The filler lid on a 20 litre spray tank must not leak when the drone tilts or brakes. It is opened at every refill, by gloved hands, and latched by a springy plastic catch, so sealing may take no more than about 40 N.

Datum is the centre of the mouth. Round the mouth stands a lip, 134.6 x 100.6 mm outside with 14.3 mm corners, 1.3 mm high. Outside it is a flat seat, 162 x 128 mm overall. The lid carries a bead 2 mm wide, whose middle line is 144 x 110 mm; shut, it stops 2 mm above the seat. A valve in the lid keeps the air pressure near zero.

The seal must stay put when the lid opens, and be replaceable without tools. Pesticides and fertiliser touch it daily. We need 1,000 a year.

Forty newtons round a bead nearly half a metre long rules out solid rubber. I use closed-cell EPDM foam, 3 mm thick, which the bead presses to 2 mm.

The bead covers about 487 x 2 = 970 mm². At the 35 kPa that soft foam needs for a quarter's squeeze, this is 34 N. A third takes at least 34 x 4/3 = 45 N, and the foam that is dragged down beside the bead adds to that, so such foam breaks the 40 N limit. The seal needs a softer grade, of at most 15 kPa at a quarter's squeeze: 970 mm² x 15 kPa x 4/3 = 19 N, which leaves half the limit for the foam beside the bead. The latch force should be checked on first samples.

The ring's opening is cut to 130 x 96 mm, 4.6 mm smaller than the lip, over which it stretches by about 3% and holds without glue. Outside it is cut to 150 x 116 mm, and measures about 154 x 120 mm once it is on the lip. That puts the bead in the middle of a 10 mm band, with about 4 mm to spare on each side for play in the hinge.

Die-cut foam of this size varies by about 1 mm. With an opening only 0.6 mm smaller than the lip, some rings would lie loose and could lift with the bead. This opening is still 3.6 mm smaller than the lip when it is cut 1 mm too large, so every ring grips.

It is a flat shape, so a steel-rule die cuts it from sheet.

The model, in FreeCAD:

```python
"""Lid seal."""

import FreeCAD as App
import Part
from FreeCAD import Vector

NECK_SIZE = (156, 122)
NECK_R = 18
NECK_MOUTH = (128, 94)


def neck_sizes(grow, size=NECK_SIZE):
    """Half length, half width and corner radius."""
    return size[0] / 2 + grow, size[1] / 2 + grow, NECK_R + grow - (NECK_SIZE[0] - size[0]) / 4


def neck_block(grow, height, size=NECK_SIZE):
    x, y, r = neck_sizes(grow, size)
    block = Part.makeBox(2 * x, 2 * y, height, Vector(-x, -y, 0))
    corners = [e for e in block.Edges if e.BoundBox.ZLength > height / 2]
    return block.makeFillet(r, corners)


SEAL_EDGES = (-3, 1)  # as cut; the lip stretches the ring by about 3%
SEAL_T = 3


def make_lid_seal():
    ring = neck_block(SEAL_EDGES[0], SEAL_T)
    return ring.cut(neck_block(SEAL_EDGES[1], SEAL_T, NECK_MOUTH))


result = make_lid_seal()
Part.show(result)
```
